This rail guides one end of a printer's moving bridge (up to 40 N) between two end blocks 438 mm apart; heights count from its underside, lengths from its drive end, widths from its middle. Rollers run on two 4 mm hardened rods centred 14.5 mm out and 17.5 up, with rims reaching in to 15.5 mm at heights 14.5 to 20.5, while a 15 mm belt passes above at 24.9 and returns beneath at 2.7 to 5.1, and the clamp that ties it to the bridge runs over the rail at 21.7, from 75 to 409; the blocks' tongues, 17.7 wide and 19 long, fill heights 7 to 18 and are drawn up by M4 screws 5.5 and 14 mm from each end. A strip below holds it by M3 screws at 24, 219 and 414, 12 out, stops with a 2.8 x 1.5 rib at height 10 take M4 at 40 on both flanks, and a switch holder takes M3 at 355.5 and 382.5 on the left as seen toward the drive end, all 5 up; a button screw M3 x 6 that holds no other part sits in the left groove at 402; 80 a year.

One constant section can hold rods, belt and tongues, so the rail is sawn from an extruded 6063-T6 profile, drilled in a jig and anodised.

The section is 30 x 21 mm. Its flanks stay 0.5 mm inside the roller rims, and its top 0.7 mm below the belt's clamp and 3.9 mm below the upper belt. The hollow is 18 mm wide, from height 2 to 18: the belt returns with 0.7 mm under it, and the tongues draw up against a 3 mm deck.

Each rod seat is a 4.2 mm round groove that opens 4.1 mm wide at the flank. The rod is laid in from the side with epoxy and stands 1.5 mm proud. A 3 x 2 mm groove takes the stops' ribs.

The side walls are 6 mm thick, enough for the M3 and M4 threads. Holes from below end at 5.5 mm, short of the side groove. The left groove also has an M3 thread at 402 mm.

The model, in CadQuery:

```python
"""Y rail; its left flank is at -y."""

import cadquery as cq

CLEAR = {2.5: 2.9, 3: 3.4, 4: 4.5, 5: 5.5, 6: 6.6}  # clearance holes
Y_RAIL_L = 438
RAIL_W, RAIL_H, RAIL_R = 30, 21, 0.6
HOLLOW_W, RAIL_FLOOR, RAIL_DECK = 18, 2, 3  # the belt returns through the hollow
GROOVE_Z, GROOVE_H, GROOVE_DEPTH = 10, 3, 2
ROD_D = 4
ROD_Y = 14.5
ROD_Z = 17.5
ROD_GAP = 0.2
RAIL_SIDE_Z = 5  # height of the tapped holes in the flanks
RAIL_FOOT_Y, RAIL_FOOT_X, RAIL_FOOT_DEPTH = 12, (24, 219, 414), 5.5
GROOVE_SCREW_X = 402
TONGUE_SCREW_X = (5.5, 14)
CARRIAGE_L = 92
MAGNET_AT = (42, 27)
STOP_L = 12
BUMPER_T = 3
Y_OVERRUN = 2  # from the end of a range to its bumper; the head is still free when the bumper is squashed flat
HOLDER_L = 51
HOLDER_SCREW_X = 13.5
SWITCH, SWITCH_REACH = (8, 6, 4), 2.5  # Hall switch; it trips so far before the magnet is over it
SWITCH_X = (HOLDER_L - SWITCH[0]) / 2
Y_RAIL_END = 482
BRIDGE_Y, Y_TRAVEL = 345, (-250, 40)
Y_HOME = Y_RAIL_END - BRIDGE_Y - Y_TRAVEL[0]  # places of the carriages along their rails
Y_FAR = Y_RAIL_END - BRIDGE_Y - Y_TRAVEL[1]
STOP_REACH = CARRIAGE_L / 2 + BUMPER_T + STOP_L / 2
Y_STOP_X = Y_FAR - Y_OVERRUN - STOP_REACH
Y_HOLDER_X = Y_HOME - MAGNET_AT[0] + SWITCH_REACH + SWITCH_X


def span(size, middle=0):
    return middle - size / 2, middle + size / 2


def holes(plane, points, d, depth):
    """Round cutters on a workplane; a negative depth runs against its normal."""
    return plane.pushPoints(points).circle(d / 2).extrude(depth)


length = Y_RAIL_L
wall = (RAIL_W - HOLLOW_W) / 2

# Where the rail is drilled: in its deck, its left and right flank and its underside.
deck = [(x, 0) for d in TONGUE_SCREW_X for x in (d, length - d)]
stop = [(Y_STOP_X, RAIL_SIDE_Z)]
holder = [(x, RAIL_SIDE_Z) for x in span(2 * HOLDER_SCREW_X, Y_HOLDER_X)]
feet = [(x, y) for x in RAIL_FOOT_X for y in span(2 * RAIL_FOOT_Y)]

section = cq.Workplane("YZ")
top = cq.Workplane("XY", origin=(0, 0, RAIL_H))
bottom = cq.Workplane("XY")
left = cq.Workplane("XZ", origin=(0, -RAIL_W / 2, 0))
right = cq.Workplane("XZ", origin=(0, RAIL_W / 2, 0))

hollow = (
    section.center(0, (RAIL_FLOOR + RAIL_H - RAIL_DECK) / 2)
    .rect(HOLLOW_W, RAIL_H - RAIL_DECK - RAIL_FLOOR)
    .extrude(length)
)
grooves = (
    section.pushPoints([(y, GROOVE_Z) for y in span(RAIL_W)])
    .rect(2 * GROOVE_DEPTH, GROOVE_H)
    .extrude(length)
)
# each rod lies on the bottom of its seat
seats = holes(section, [(y, ROD_Z) for y in span(2 * ROD_Y + ROD_GAP)], ROD_D + ROD_GAP, length)

rail = (
    section.center(0, RAIL_H / 2)
    .rect(RAIL_W, RAIL_H)
    .extrude(length)
    .edges("|X")
    .fillet(RAIL_R)
    .cut(hollow)
    .cut(grooves)
    .cut(seats)
    .cut(holes(top, deck, CLEAR[4], -RAIL_DECK))
    .cut(holes(left, stop, 4, -wall))
    .cut(holes(left, holder, 3, -wall))
    .cut(holes(right, stop, 4, wall))
    .cut(holes(bottom, feet, 3, RAIL_FOOT_DEPTH))
    .cut(holes(left, [(GROOVE_SCREW_X, GROOVE_Z)], 3, -wall))
)

result = rail
```
